Four of these carry a cold louver in the mouth of a vacuum pump, so we need 1,600 a year. Heights are from the rings' small ends, radii from the pump's axis.

There are six copper rings, 10.5 mm high and 0.8 mm thick, widening upward at 60 degrees to the flat. Their small radii are 9.5 to 39.5 mm in steps of 6. The spoke holds each one. On the axis is a 20 mm hub, slotted to suit, with its top at 18.5 mm. Outside, the spoke is screwed up against a lug whose M4 hole is at radius 86, with its seat at 29 mm. The spoke may run a few degrees beside that hole. The shield's wall is at radius 94.

Each spoke conducts 0.7 W out to its lug at about 80 K, and should lose less than 8 K on the way. High vacuum.

Heat sets the material and section. In OFHC copper, at about 500 W/mK, a bar 2 mm thick and 8 mm deep loses 0.7 × 0.034 / (500 × 16e-6) = 3 K over the 34 mm from the outer ring to the tab. The tab and the bar's inner end add about 2.5 K, which is still under 8 K.

I cut it by laser from 2 mm sheet. The bar stands on edge, so it hides little of the mouth. It lies just above the rings, and six teeth reach down from it, each with one edge at 60 degrees. A ring lies against that edge for about 7 mm, which places it and gives the solder some length. Each tooth starts 2.5 mm outside its ring's small radius, to leave room for the rim of the ring before it.

At the outer end a 12 mm wide tab rises and is bent flat under the lug, with 2 mm inside radius. Its 4.5 mm hole stands 11.5 mm beside the bar, well clear of the bend.

The part in CadQuery (millimetres):

```python
"""Louver spoke. A bar with a sloping tooth for each ring, and a tab that is screwed to the shield."""

from math import radians, sqrt, tan
import cadquery as cq

CLEAR = {3: 3.4, 4: 4.5, 5: 5.5, 6: 6.6, 8: 9}
LUG_R = 86
LOUVER_H = 10.5
LOUVER_SLOPE = 60
LOUVER_R = [9.5 + 6 * k for k in range(6)]  # small end of each ring; they overlap, and air and argon pass round the last
TOOTH_FOOT = 2.5  # what a tooth leaves free for the rim before it
TOOTH = [(TOOTH_FOOT, LOUVER_H), (TOOTH_FOOT, TOOTH_FOOT * tan(radians(LOUVER_SLOPE))), (LOUVER_H / tan(radians(LOUVER_SLOPE)), LOUVER_H)]
SPOKE_T, SPOKE_BAR, SPOKE_IN, SPOKE_OUT, SPOKE_BEND = 2, 8, 2, 91, 2
TAB_W, TAB_L, TAB_HOLE, TAB_TOP = 12, 17, 11.5, 29
TAB_HOLE_X = sqrt(LUG_R**2 - TAB_HOLE**2)

tab = (
    cq.Workplane("YZ", origin=(SPOKE_OUT - TAB_W, 0, 0))
    .moveTo(-SPOKE_T / 2, LOUVER_H)
    .lineTo(SPOKE_T / 2, LOUVER_H)
    .lineTo(SPOKE_T / 2, TAB_TOP - SPOKE_T - SPOKE_BEND)
    .tangentArcPoint((SPOKE_T / 2 + SPOKE_BEND, TAB_TOP - SPOKE_T), relative=False)
    .lineTo(TAB_L, TAB_TOP - SPOKE_T)
    .lineTo(TAB_L, TAB_TOP)
    .lineTo(SPOKE_T / 2 + SPOKE_BEND, TAB_TOP)
    .tangentArcPoint((-SPOKE_T / 2, TAB_TOP - SPOKE_T - SPOKE_BEND), relative=False)
    .close()
    .extrude(TAB_W)
)

spoke = (
    cq.Workplane("XZ")
    .moveTo(SPOKE_IN, LOUVER_H)
    .lineTo(SPOKE_OUT, LOUVER_H)
    .lineTo(SPOKE_OUT, LOUVER_H + SPOKE_BAR)
    .lineTo(SPOKE_IN, LOUVER_H + SPOKE_BAR)
    .close()
    .extrude(SPOKE_T / 2, both=True)
    .union(tab)
)

tooth = cq.Workplane("XZ").polyline(TOOTH).close().extrude(SPOKE_T / 2, both=True)
for r in LOUVER_R:
    spoke = spoke.union(tooth.translate((r, 0, 0)))

screw_hole = (
    cq.Workplane("XY", origin=(TAB_HOLE_X, TAB_HOLE, TAB_TOP - SPOKE_T))
    .circle(CLEAR[4] / 2)
    .extrude(SPOKE_T)
)

result = spoke.cut(screw_hole)
```
